This is the seal between a robot joint's housing and its plastic cover. There are two on each arm, so 800 a year. Both rims lie in a plane tilted 23° from square to the joint's axis. Seen along that axis they're circles with an outside radius of 81.5 mm.

The cover's edge is 3 mm wide, measured inward from that radius. The housing's rim is wider, except at four places where the cover's tongues pass inside it; there only 2.3 mm is left at the narrowest. The screws hold the rims 0.8 mm apart. The seal has to keep out dust and splashes, stay with the cover when it's lifted off, and not show outside. The cover is light plastic, so it mustn't be pushed hard.

A soft seal suits a light plastic cover, so I cut this from closed-cell silicone sponge, 1.2 mm thick. In the 0.8 mm gap it's squeezed by a third, which closes it without bowing the cover. An adhesive face keeps it on the cover.

The rims look round along the axis, but in their own slanted plane they're ellipses. The outline is therefore 176.1 by 162.1 mm. A round ring of the smaller size would fall 7 mm short at each end of the long axis, and miss the cover's edge there by 4 mm.

The band is 1.8 mm wide at the sides. It starts 0.45 mm inside the outer edge, so it stays out of sight. It ends 2.25 mm inside that edge, which just fits the rim where the tongues narrow it to 2.3 mm, so it's supported all the way round. It's a flat ring with no screw holes, so one die cut makes it.

The part in CadQuery (millimetres):

```python
"""Shoulder gasket."""

from math import cos, radians
import cadquery as cq

GASKET_FREE = 1.2

r, slant = 81.5, 23

result = (
    cq.Workplane("XY")
    .ellipse((r - 0.45) / cos(radians(slant)), r - 0.45)
    .ellipse((r - 2.25) / cos(radians(slant)), r - 2.25)
    .extrude(GASKET_FREE)
)
```
